Wires for power and data run through the middle of a robot's large joints, inside a motor shaft that spins at 3,000 rpm. They need a smooth, quiet passage that turns only with the joint's output.

Along the joint's axis, from the front end:
- 0 to 15 mm: held in the output flange, without screws or adhesive.
- The motor shaft's bore is 15.8 mm and must not be touched.
- 126.5 to 130.5 mm: a ball bearing of 15 mm bore supports the rear, and must slide on.
- Just behind it sits a hub with a magnetic angle ring, held by an M2 set screw.
- The rear end stands 137.5 mm from the front.
- Inside: eight wires in a bundle of about 4.5 mm, which twist by up to 175° each way and need as much room as possible.
- A nylon bush is pressed into the bore's rear end and a rubber one into its front end; they keep the wires off the edges.
- 2,000 a year.

The shaft's bore and the bearing fix the outside; the wires want all the inside. That calls for a thin wall in a stiff, hard material.

Stainless 304 tube is used with an outside of 14.98 mm and a bore of 13 mm, a wall of 1 mm. It withstands the press fit in the flange and the point of the set screw, where aluminium this thin would dent. Annealed, it is also practically non-magnetic, so it leaves the angle ring's field alone.

Drawn tube isn't round enough for these fits. It is bought annealed at 16 mm, as drawing makes 304 slightly magnetic, ground to size and sawn to 137.5 mm. One ground diameter serves the whole length: the flange is bored tighter for the press fit, the 15 mm bearing slides on with 0.02 mm of play, and 0.4 mm of air remains to the spinning shaft.

There are no steps, holes or threads. The wires twist in a plain bore; both ends are deburred.

The model, in CadQuery:

```python
"""Cable tube 25, along z. Its front end is up, at z = 37.5, and its rear end is at z = -100."""

import cadquery as cq

READ_AT = 14

coil = 5
bearing = (25, 37, 7)
tube_bearing = (15, 21, 4)
tube_bore = 13
out_z = 21
gear_l = 55.5
stack = 18
brake_l = 18

hub_end = out_z + 1 - gear_l
stack_top = hub_end - 1
stack_end = stack_top - stack
wall = stack_end - coil - 1
back = wall - bearing[2] - 1.5
brake_end = back - brake_l
board = brake_end - READ_AT
tube = (tube_bearing[0] - 0.02, tube_bore)
roof = out_z + 1.5
tube_top, tube_end = roof + tube_bearing[0], board - 1


def sleeve(outer, inner, z0, z1):
    return (
        cq.Workplane("XY", origin=(0, 0, z0))
        .circle(outer / 2)
        .circle(inner / 2)
        .extrude(z1 - z0)
    )


result = sleeve(*tube, tube_end, tube_top)
```
